- Guides a 55 kg battery as it slides sideways into a vehicle, and shows when it is home.
- Datum: the bay's centre; x to the left, y rearward, z from the tubes' tops.
- Lies on four tubes, 40 wide, at x ±176 and ±445. The outer tubes end at x ±465.
- Cross members leave 334 mm of room in y.
- Battery: body 820 x 284, on a foot 930 x 254. It enters from the right. Its bolt slots are in line when the foot's left end is at x 465.
- Four round bolt seats, 20 across, rise 5 mm above the tubes at x ±445, y ±100. Sliding strips lie round them.
- Drawn out, the battery presses on the right edge with about 0.7 kN.
- Damp, some road water. 300 a year.

The tubes carry the weight, so the tray only guides and can be thin: 2 mm S235, laser cut, bent and welded to the outer tubes. That leaves 3 mm of the seats' height for the sliding strips.

The long edges are bent up into guides with 20 mm of straight wall. Their inner faces stand 290 mm apart, which gives the battery 3 mm on each side. Their corners are rounded by 8 mm. The right end is left open. At the left a flange 200 mm wide has its inner face at x 465, so the battery's foot meets it just when the bolt slots lie over their seats.

Holes of 21 mm clear the four seats. Three openings of 200 x 150 mm lie between the tubes, where the sheet carries nothing; they save 1.4 kg and let water out. They end at y ±75, so the strips at y ±100 still lie on solid sheet.

CAD program (build123d, mm):

```python
"""Battery tray."""

import math
from typing import NamedTuple
from build123d import *

MID_Y = 522  # the bay's centre along the vehicle; the tray's own y counts from there
TUBE = 40
RAIL_X = 445
INSERT_D = 20
BATTERY_BOLT_Y = (MID_Y - 100, MID_Y + 100)
BEND_R = 4
BATTERY = (820, 284, 176)
CUT = Mode.SUBTRACT
SIDES = (1, -1)
UP = (0, 0, 1)
LEFT = (1, 0, 0)
RIGHT = (-1, 0, 0)


def facing(point, way, x_dir=None):
    """The place at point whose z looks along way."""
    return Location(Plane(tuple(point), x_dir=x_dir, z_dir=tuple(way)))


def way_of(place, local=UP):
    """Where a direction of a placed piece points."""
    return tuple(round(v, 6) for v in (place * Pos(local)).position - place.position)


def point_of(place, local=(0, 0, 0)):
    return tuple(round(v, 3) for v in (place * Pos(tuple(local))).position)


def rod(d, start, end, place=Location()):
    """A cylinder along the z of place."""
    return place * Solid.make_cylinder(d / 2, end - start, Plane((0, 0, start)))


def outline(points):
    """A face through (x, y) or (x, y, corner radius)."""
    with BuildSketch(mode=Mode.PRIVATE) as sketch:
        ring = [p[:2] for p in points]
        clockwise = sum((b[0] - a[0]) * (b[1] + a[1]) for a, b in zip(ring, ring[1:] + ring[:1])) > 0
        Polygon(*(ring[::-1] if clockwise else ring), align=None)
        for x, y, radius in (p for p in points if len(p) > 2 and p[2]):
            fillet(sketch.vertices().sort_by_distance((x, y, 0))[0], radius)
    return sketch.sketch


def rounded(width, height, radius):
    return outline([(x, y, radius) for x, y in ((-width / 2, -height / 2), (width / 2, -height / 2), (width / 2, height / 2), (-width / 2, height / 2))])


def turned(profile):
    """A round piece about z from its half section, (radius, z) or (radius, z, corner radius)."""
    with BuildPart(mode=Mode.PRIVATE) as part:
        revolve(Plane.XZ * outline(profile), Axis.Z)
    return part.part


PITCH = {3: 0.5, 4: 0.7, 5: 0.8, 6: 1, 8: 1.25, 10: 1.5, 12: 1.75}


def cut_holes(holes):
    for hole in holes:
        r, core = hole.d / 2, (hole.d - PITCH[hole.d]) / 2 if hole.tapped else hole.d / 2
        floor = hole.depth + (3 * PITCH[hole.d] if hole.tapped else 0)
        point = [(r, -hole.depth), (core, -hole.depth), (core, -floor)] if hole.tapped else [(r, -floor)]
        add(rod(hole.d, -hole.depth - 0.5, 1, hole.place) if hole.through else hole.place * turned([(0, 1), (r, 1), *point, (0, -floor - 0.6 * core)]), mode=CUT)


class Flange(NamedTuple):
    """Bent up (or down, if negative) from the edge a to b, which has the base on its left. Its face counts x from the edge's middle toward a, y from the bend's end."""
    a: tuple
    b: tuple
    angle: float
    face: Sketch


class Sheet(NamedTuple):
    face: Sketch
    t: float
    flanges: list = ()
    r: float = BEND_R
    holes: list = ()  # drilled after cutting


def edge_place(flange):
    a, b = Vector(flange.a), Vector(flange.b)
    return facing((a + b) / 2, UP, tuple(a - b))


def flange_place(spec, flange):
    axis_z = spec.t + spec.r if flange.angle > 0 else -spec.r
    return edge_place(flange) * Pos(0, 0, axis_z) * Rot(flange.angle, 0, 0) * Pos(0, 0, -axis_z)


def pierced(face, *holes):
    """A face less its holes: (diameter or cut-out, [centres]) each."""
    with BuildSketch(mode=Mode.PRIVATE) as sketch:
        add(face)
        for shape, centres in holes:
            with Locations(*centres):
                add(shape, mode=CUT) if isinstance(shape, Sketch) else Circle(shape / 2, mode=CUT)
    return sketch.sketch


def tab(width, length, radius=3):
    return outline([(-width / 2, 0), (width / 2, 0), (width / 2, length, radius), (-width / 2, length, radius)])


END_L = 2 * RAIL_X + TUBE
GUIDE_HALF, GUIDE_END, END_STOP_HALF = BATTERY[1] / 2 + 1, END_L / 2 - 2, 100  # the battery's foot meets the flange at the left end when its slots lie over the inserts
BATTERY_BOLTS = [(s * RAIL_X, y - MID_Y) for s in SIDES for y in BATTERY_BOLT_Y]
BATTERY_TRAY = Sheet(pierced(outline([(-GUIDE_END, -GUIDE_HALF), (GUIDE_END, -GUIDE_HALF), (GUIDE_END, GUIDE_HALF), (-GUIDE_END, GUIDE_HALF)]), (INSERT_D + 1, BATTERY_BOLTS), (rounded(200, 150, 30), [(x, 0) for x in (-310, 0, 310)])), 2,
                     [*(Flange((s * GUIDE_END, s * GUIDE_HALF), (-s * GUIDE_END, s * GUIDE_HALF), 90, tab(2 * GUIDE_END, 20, 8)) for s in SIDES),
                      Flange((GUIDE_END, -END_STOP_HALF), (GUIDE_END, END_STOP_HALF), 90, tab(2 * END_STOP_HALF, 14, 5))], 2)
spec = BATTERY_TRAY

with BuildPart() as part:
    extrude(spec.face, spec.t, dir=UP)
    for flange in spec.flanges:
        edge, bent, width = edge_place(flange), flange_place(spec, flange), math.dist(flange.a, flange.b)
        axis = Axis(point_of(edge, (0, 0, spec.t + spec.r if flange.angle > 0 else -spec.r)), way_of(edge, LEFT if flange.angle > 0 else RIGHT))
        revolve(edge * (Plane.XZ * outline([(-width / 2, 0), (width / 2, 0), (width / 2, spec.t), (-width / 2, spec.t)])), axis, abs(flange.angle))
        add(bent * Solid.extrude(flange.face.face(), (0, 0, spec.t)))
    cut_holes(spec.holes)

result = part.part
```
